We need the front wall of a robot's battery bay. It stops two batteries, 21 kg together, from sliding forward or sideways, and it anchors the front end of their hold-down strap.

Origin: floor level under the middle axle, x across, nose toward -y.

- Batteries: x ±130.3, y -285 to -90, z 79 to 244.
- Hull floor, inside face: z 74. You may weld to it.
- Two upright ribs at x = ±85 to ±89 end at y = -291 and reach z 208. They can back your wall.
- Strap: 30 wide, underside at z 249.5, held by an M6 screw from above at x 0, y -310. There is no room for a loose nut below.

On a 25 degree ramp, nose down, the batteries lean on the wall with 87 N; bumps add to that. Damp hull, 25 a year.

One folded piece can do all three jobs, so I cut it from 4 mm 5052 sheet, which welds to the hull without tooling.

The wall is 250 wide and runs from the floor to z 237.5. Its rear face at y -287 leaves the batteries 2 mm, and its front face meets the ribs at -291, so 87 N hardly bends it.

At each side a 50 mm high wing folds back to y -257 and overlaps the battery by 28 mm. The inner faces stand at ±133, which leaves 2.7 mm a side for lifting the batteries in. The wings sit at z 126 to 176, about the batteries' mid-height.

In the middle, a 40 mm wide tongue folds forward with its top at z 249.5, level with the strap. Its 8.7 mm hole takes an M6 clinch nut, so the strap's screw needs no second spanner.

The part in FreeCAD (millimetres):

```python
"""Nose bulkhead."""

import math
import FreeCAD as App
import Part
from FreeCAD import Vector

CLINCH = {4: (5.4, 7.9, 2), 5: (6.4, 8.7, 2), 6: (8.7, 11, 4), 10: (14, 17.4, 7.5)}  # hole, body, height
BEND_R = {2: 2.5, 3: 4, 4: 5}  # inside radius by sheet thickness
TUB_T = 4
FLOOR_Z = 70
SOLE_Z = FLOOR_Z + TUB_T
BATTERY = (130, 195, 165)  # size U1
BAY_FRONT = -287
STRAP_SCREW_Y = -310
MAT, PAD, PAD_SQUEEZE = (250, 185, 5), (30, 180, 8), 2.5  # rubber under the batteries, foam under their strap
STRAP_Z = SOLE_Z + MAT[2] + BATTERY[2] + PAD[2] - PAD_SQUEEZE
Z = Vector(0, 0, 1)


def outline(corners):
    """A polygon of (point, radius) corners; those with a radius are square."""
    bends = []
    for (a, _), (p, r), (b, _) in zip(corners[-1:] + corners[:-1], corners, corners[1:] + corners[:1]):
        u, v = (a - p).normalize() * r, (b - p).normalize() * r
        bends.append((p + u, p + (u + v) * (1 - math.sqrt(0.5)), p + v, r))
    edges = []
    for (start, middle, end, r), following in zip(bends, bends[1:] + bends[:1]):
        if r:
            edges.append(Part.Arc(start, middle, end).toShape())
        edges.append(Part.LineSegment(end, following[0]).toShape())
    return Part.Face(Part.Wire(edges))


def beside(spots, t):
    """The path that runs t to the left of this one."""
    lefts = [Z.cross(b - a).normalize() for a, b in zip(spots, spots[1:])]
    return [p + (a + b) * (t / (1 + a.dot(b))) for p, a, b in zip(spots, lefts[:1] + lefts, lefts + lefts[-1:])]


def folded(path, t):
    """The section of a sheet that lies left of the path, with its bend radii; all bends are to the left."""
    spots, r = [Vector(*p) for p in path], BEND_R[t]
    other = beside(spots, t)
    near = [(p, r + t) for p in spots[1:-1]]
    far = [(p, r) for p in other[1:-1]]
    return outline([(spots[0], 0), *near, (spots[-1], 0), (other[-1], 0), *far[::-1], (other[0], 0)])


def make_nose_bulkhead():
    """Front wall of the battery bay, with side stops and the strap's seat"""
    face, half = BAY_FRONT - TUB_T, BATTERY[0] + 3 + TUB_T
    wall = Part.makeBox(2 * (half - 12), TUB_T, STRAP_Z - 12 - SOLE_Z, Vector(12 - half, face, SOLE_Z))

    stops = [(-half, face + 34), (-half, face), (half, face), (half, face + 34)]
    stops = folded(stops, TUB_T).translated(Vector(0, 0, SOLE_Z + 52)).extrude(Vector(0, 0, 50))

    seat = [(BAY_FRONT, STRAP_Z - 20), (BAY_FRONT, STRAP_Z), (STRAP_SCREW_Y - 13, STRAP_Z)]
    upright = App.Placement(Vector(-20, 0, 0), App.Rotation(Vector(1, 1, 1), 120))  # x along y, y along z
    seat = folded(seat, TUB_T).transformed(upright.toMatrix()).extrude(Vector(40, 0, 0))

    hole = Part.makeCylinder(CLINCH[6][0] / 2, 3 * TUB_T, Vector(0, STRAP_SCREW_Y, STRAP_Z - 2 * TUB_T))
    return wall.fuse(stops).fuse(seat).cut(hole).removeSplitter()


result = make_nose_bulkhead()
Part.show(result)
```
